- Rear panel of a patrol robot, 30 a year. It carries the charging contacts, sensors and a reset button.
- Datum: floor and centre line; depth counts forward from the rear face.
- Fits flush under a hood 285 mm wide with 30 mm corners, whose edge is at 642 mm. Lower edge at 64 mm.
- Two 20 mm square columns, centred 128 mm to either side, rear faces at depth 53. M5 screws pass through them from outboard at depth 63, heights 250 and 600. Screw heads, 9.5 mm across, stand on their rear faces at 335.
- Plates join the columns at 204 to 208 and from 636 up.
- Button, 22.3 mm hole: height 585. M18 sensors: ±70 at 290, and 0 at 245.
- Contact block outside at 110: bolts with terminals at ±38, M4 screws at ±77. The dock presses with 20 N.
- The deburring drum takes parts up to 350 mm.

At 30 a year, a single 1.2 mm sheet of 5052, laser cut and bent, is the sensible way. Rolling both corners to 30 mm continues the hood's shape and stiffens the tall panel. It is 577 mm high, too long for the drum, so its edges are brushed round before bending and then painted.

The sides run 53 mm forward and turn in to lie on the columns. From 222 to 626 mm a lip, 18 mm deep, follows each column's inner face, clear of the plates above and below. M5 clinch nuts in the lips take the side screws, so the rear face shows no fixings for the panel. Holes of 11 mm clear the screw heads at 335.

One slot, 104 x 28 mm, lets both contact bolts through and leaves room for their nuts. Clinch nuts beside it hold the block.

The model, in FreeCAD:

```python
"""Rear cover. z = 0 is its lower edge, 64 above the floor. y counts forward from the rear face, so here REAR points forward into the robot, and FRONT out of the panel."""

import math

import FreeCAD as App
import Part
from FreeCAD import Vector

CLINCH_HOLE = {3: 4.2, 4: 5.4, 5: 6.4}
BODY_W = 285
CORNER_R = 30
COVER_Z, COVER_H, COVER_WRAP, COVER_T = 64, 577, 53, 1.2
COVER_LIP_L, COVER_LIP_Z = 18, (222, 626)  # lips along the uprights' inner faces
PANEL_D = 22.3
RESET_Z = 585
SONAR_D, SONAR_X, SONAR_Z, DOCK_SENSOR_Z = 18.3, 70, 290, 245  # rear ultrasonic sensors and the receiver of the dock's beam
CHARGE_Z = 110
CHARGE_SCREW_X = 77
CONTACT_H = 28
CONTACT_X = 38
PROFILE = 20
UPRIGHT_X = 128
SIDE_RAIL_Z = 335
COVER_SCREW_Z = (250, 600)
UP = Vector(0, 0, 1)
RIGHT = Vector(1, 0, 0)
REAR = Vector(0, 1, 0)
FRONT = Vector(0, -1, 0)
SIDES = (-1, 1)


def drills(diameter, depth, places):
    """Cylinders to cut away; each place is a point on the surface and the way out of the metal."""
    return [Part.makeCylinder(diameter / 2, depth, point, way * -1) for point, way in places]


def strip(path, thickness, radii, z=0):
    """The section of a sheet whose outer face follows the path, with the metal on its left; square bends with these inner radii."""
    path = [Vector(x, y, z) for x, y in path]
    ways = [(b - a).normalize() for a, b in zip(path, path[1:])]
    left = [Vector(-w.y, w.x, 0) * thickness for w in ways]
    inner = [p + n for p, n in zip(path, [left[0], *(a + b for a, b in zip(left, left[1:])), left[-1]])]
    path_radii, inner_radii = [0], [0]
    for a, b, radius in zip(ways, ways[1:], radii):
        turns_left = a.cross(b).z > 0
        path_radii.append(radius + thickness if turns_left else radius)
        inner_radii.append(radius if turns_left else radius + thickness)
    points = path + inner[::-1]
    corner_radii = path_radii + [0, 0] + inner_radii[::-1]

    edges, ends = [], []
    for i, (p, r) in enumerate(zip(points, corner_radii)):
        u = (points[i - 1] - p).normalize()
        v = (points[(i + 1) % len(points)] - p).normalize()
        start, end = p + u * r, p + v * r
        ends.append((start, end))
        if r:
            middle = p + (u + v) * (r * (1 - math.sqrt(0.5)))
            edges.append(Part.Arc(start, middle, end).toShape())
    for (_, a), (b, _) in zip(ends, ends[1:] + ends[:1]):
        edges.append(Part.LineSegment(a, b).toShape())
    return Part.Face(Part.Wire(Part.sortEdges(edges)[0]))


def cover_blank():
    """The bent sheet without the openings in its rear face; the flanges lie on the uprights, and the lips take screws from the open sides. All cut edges are brushed round, 0.3, before bending."""
    x, lip, low, high = BODY_W / 2, UPRIGHT_X - PROFILE / 2, *COVER_LIP_Z
    path, radii = [(-x, COVER_WRAP), (-x, 0), (x, 0), (x, COVER_WRAP)], [2, CORNER_R - COVER_T, CORNER_R - COVER_T, 2]
    sheet = strip([(-lip - COVER_T, COVER_WRAP), *path, (lip + COVER_T, COVER_WRAP)], COVER_T, radii).extrude(UP * COVER_H)
    bent = [(lip + 2 * COVER_T, COVER_WRAP), (lip, COVER_WRAP), (lip, COVER_WRAP + COVER_LIP_L)]
    right_lip = strip(bent, COVER_T, [COVER_T], low - COVER_Z).extrude(UP * (high - low))
    left_lip = right_lip.mirror(Vector(0, 0, 0), RIGHT)
    blank = sheet.multiFuse([right_lip, left_lip]).removeSplitter()
    holes = drills(CLINCH_HOLE[5], COVER_T, [(Vector(i * lip, COVER_WRAP + PROFILE / 2, z - COVER_Z), RIGHT * i) for i in SIDES for z in COVER_SCREW_Z])
    holes += drills(11, COVER_T, [(Vector(i * UPRIGHT_X, COVER_WRAP, SIDE_RAIL_Z - COVER_Z), REAR) for i in SIDES])
    return blank.cut(holes)


def on_face(x, z):
    """A point on the rear face; heights on it count from the floor."""
    return Vector(x, 0, z - COVER_Z)


def slot(half_length, height, z):
    """A level slot through the rear face, with its end centres half_length from the middle."""
    r = height / 2
    a, b = on_face(-half_length, z - r), on_face(half_length, z - r)
    c, d = on_face(half_length, z + r), on_face(-half_length, z + r)
    wire = Part.Wire([
        Part.LineSegment(a, b).toShape(),
        Part.Arc(b, on_face(half_length + r, z), c).toShape(),
        Part.LineSegment(c, d).toShape(),
        Part.Arc(d, on_face(-half_length - r, z), a).toShape(),
    ])
    return Part.Face(wire).extrude(REAR * COVER_T)


openings = drills(PANEL_D, COVER_T, [(on_face(0, RESET_Z), FRONT)])
openings += drills(SONAR_D, COVER_T, [(on_face(x, z), FRONT) for x, z in ((-SONAR_X, SONAR_Z), (SONAR_X, SONAR_Z), (0, DOCK_SENSOR_Z))])
openings.append(slot(CONTACT_X, CONTACT_H, CHARGE_Z))
openings += drills(CLINCH_HOLE[4], COVER_T, [(on_face(i * CHARGE_SCREW_X, CHARGE_Z), FRONT) for i in SIDES])

result = cover_blank().cut(openings).removeSplitter()
Part.show(result)
```
